Design the hollow motor shaft of a robot's shoulder drive. Datum: the rear bearing's rear face, plus toward the gear.

- Through the middle passes a 20 mm tube, turning at a different speed.
- Behind 0: a brake hub to -7, then an encoder hub with two set screws at -14.6. Both have 24 mm bores, and the brake hub needs a positive drive.
- 0 to 7 and 38 to 45: ball bearings, 25 mm bore.
- 12 to 34: magnet ring, 51 mm bore, bonded.
- 47.6 to 51.6: lip seal for 25 mm.
- 63 to 73: the gear's cam, 24 H6 bore, pressed on.
- Near 75: lip seal for 24 mm.

The front bearing and the cam come on from the gear's end. Speed 3,100 rpm, motor torque up to 2.7 N m, brake 1.5 N m; gear grease in front. 1,500 a year.

Pressing parts on over the seal lands would scratch them, and a scratched land leaks. So from the front bearing on, each diameter is smaller than the last: 25.01 mm for the bearing, 24.8 for the first land, 24.03 for the cam, 23.8 for the second land.

The first seal comes on from the gear's end too, and its bare lip would have to climb from 24.03 to 24.8 mm over an edge broken only 0.1 mm, which can cut it. A longer chamfer would take away the cam's shoulder, so the seal is fitted over a thin, greased sleeve, 24.1 mm inside and 24.9 mm outside, before the cam is pressed on. The sleeve butts on that shoulder. Even 0.035 mm off centre, which is all its play, it reaches 12.45 - 0.035 = 12.415 mm from the axis and covers the land's 12.4 mm all round. Its tapered nose stands out past the shaft's end and starts narrower than the lip. Once the seal is home, the sleeve is drawn off forward.

Lip seals wear soft steel, hence 42CrMo4: turned, the nose induction hardened, seats and lands plunge ground in one holding, the rest nickel plated.

The bore is 21 mm, 0.5 mm clear round the tube. Under the cam the wall is only 1.5 mm, yet 2.7 N m gives 2,740 × 12/13,640 = 2.4 MPa of shear.

The magnet ring is bonded on a 50.96 mm drum, against a small rim. The tail is 23.99 mm, with two flats 22.8 mm apart. They drive the brake's hub and give the set screws a flat to press on. At the flats 0.9 mm of wall is left.

The model, in build123d:

```python
"""Rotor shaft 25. z runs toward the gear, as in the brief, but the brief's datum, the rear bearing's rear face, lies at z = -36."""

import math
from types import SimpleNamespace
from build123d import *

SEAT = 7  # the gear sits on the bearing shield here
BEARING_WIDTH = 7
SPRING_HEIGHT = 1.6
BRAKE_LENGTH, BRAKE_PLATE = 12, 2
PILLAR_LENGTH = 23
READ_CHIP, READ_GAP = 0.9, 0.4  # height of the encoders' chips, and the gap between the output's chip and its ring, which is set with a feeler
SEAL_RELIEF = 0.2  # a lip's land is so much under the seal's size, as seal makers ask where a bearing is pressed on over it
TUBE_BEARING_WIDTH = 4
SET_SCREW_LAND = 4
SNUG = 0.01  # play of the tail in the bores of its two hubs, across
GLUE = 0.04
BEARING_PRESS = 0.01
CAM_PRESS = 0.03


def motor(**sizes):
    m = SimpleNamespace(**sizes)
    m.stack_end = m.stack_top - m.stack
    m.floor = m.stack_end - m.winding - 1
    m.back = m.floor - BEARING_WIDTH - 1
    m.board_z = m.back - BRAKE_PLATE - PILLAR_LENGTH
    m.ring_z = m.board_z + READ_CHIP + READ_GAP
    m.hub_face = m.back - BRAKE_LENGTH - 0.6
    m.shaft_end = m.hub_face - SET_SCREW_LAND
    m.tube_bearing_z = m.shaft_end - 0.3 - TUBE_BEARING_WIDTH
    m.seal_z = m.bearing_top + SPRING_HEIGHT + 1
    m.nose = m.shaft - 1
    m.bore = m.tube + 1
    m.land, m.nose_land = m.shaft - SEAL_RELIEF, m.nose - SEAL_RELIEF
    return m


LARGE_FRAME = dict(name="large", stack=18, stack_top=-4, winding=5, shaft=25, tube=20, tube_bearing=27, bearing=37, bearing_top=9, seal=32, nose_seal=32, hub=42, cap_boss=38, brake=70, brake_plate=76, disc=50,
                   pillar_circle=68, pillar=3, pillar_flats=5.5, rings=(34, 37, 44), pole=1.5, board=76, board_hole=18, bundle=6.9, lead_hole=7, lead_notch=26, brake_lead_radius=31,
                   wire_pads=32.5, pegs=((19.25, 6.75), (31.75, 6.75), (-33.5, 5), (-18.5, 5)))
SHOULDER = motor(**LARGE_FRAME, power="shoulder", stator=85, rim=2.2, gap=63, rotor_bore=51, case=92, register=93, lead_radius=35, amps=12.5)
GEAR_25 = SimpleNamespace(size=25, motor=SHOULDER, od=110, circle=102, count=12, screw=4, length=40, ring=24, race=87, spline=85, top=34,
                          out_circle=77, out_count=16, pitch=63.5, teeth=10, cap=67, roller=4)
DOWN = (Align.CENTER, Align.CENTER, Align.MAX)


def chamfered(corners):
    """Corners (radius, z) of a turned section; a third number breaks that corner."""
    points = []
    for before, here, after in zip(corners[-1:] + corners[:-1], corners, corners[1:] + corners[:1]):
        for other in (before, after) if len(here) > 2 else ():
            share = here[2] / math.dist(here[:2], other[:2])
            points.append((here[0] + (other[0] - here[0]) * share, here[1] + (other[1] - here[1]) * share))
        points += [here] * (len(here) == 2)
    return points


def section(corners):
    """The half section of a round piece, to be revolved about z."""
    return Face(Wire.make_polygon([(r, 0, z) for r, z in chamfered(corners)]))


def cam_z(gear):
    """Where the wave generator begins and ends."""
    return SEAT + gear.top - 4 - gear.teeth, SEAT + gear.top - 4


def shaft_seats(gear):
    """What is ground, as (diameter, from, to): the two bearings' seats, the motor seal's land, the wave generator's seat and the output seal's land.
    From the front bearing on, each is thinner than the one before, so that nothing is pressed over a land."""
    m, (low, high), journal = gear.motor, cam_z(gear), gear.motor.shaft + BEARING_PRESS
    return [(journal, m.back + 0.2, m.back + BEARING_WIDTH), (journal, m.bearing_top - BEARING_WIDTH, m.bearing_top), (m.land, m.bearing_top, low), (m.nose + CAM_PRESS, low, high),
            (m.nose_land, high, SEAT + gear.top + 0.3)]


def shaft_corners(gear, stock=0):
    """stock: left on the seats for grinding. Each land is then still as thick as the seat before it."""
    m = gear.motor
    shoulder, rotor, magnets, tail = m.shaft / 2 + 1.5, (m.rotor_bore - GLUE) / 2, m.stack_end - 2, (m.nose - SNUG) / 2
    rear, front, land, cam, nose = ([(d / 2 + stock, z) for z in ends] for d, *ends in shaft_seats(gear))
    ground = [*front, land[0], (*land[1], 0.1), *cam, nose[0], (*nose[1], 0.5)]  # the first land's edge is the cam's shoulder and stays nearly sharp: its seal goes on over a fitting sleeve
    blank = [front[0], (front[0][0], land[1][1]), cam[0], (cam[0][0], nose[1][1], 0.5 + cam[0][0] - m.nose_land / 2)]
    return [(m.bore / 2, nose[1][1], 0.3), (m.bore / 2, m.shaft_end, 0.3), (tail, m.shaft_end, 0.4), (tail, rear[0][1]), (*rear[0], 0.3 + stock), rear[1], (shoulder, rear[1][1]),
            (shoulder, magnets - 1.5), (rotor + 1, magnets - 1.5, 0.3), (rotor + 1, magnets), (rotor, magnets), (rotor, m.stack_top + 2, 0.5), (shoulder, m.stack_top + 2), (shoulder, front[0][1]),
            *(blank if stock else ground)]


def brake_flats(m):
    """The two flats that drive the brake's hub and take the encoder hub's set screws: size across, and where they end."""
    return m.nose - 1.2, m.back - 2


gear = GEAR_25

across, end = brake_flats(gear.motor)
with BuildPart() as shaft:
    revolve(section(shaft_corners(gear)), Axis.Z)
    with Locations((0, 0, end)), GridLocations(0, across + 4, 1, 2):
        Box(across, 4, PILLAR_LENGTH, align=DOWN, mode=Mode.SUBTRACT)

result = shaft.part
```
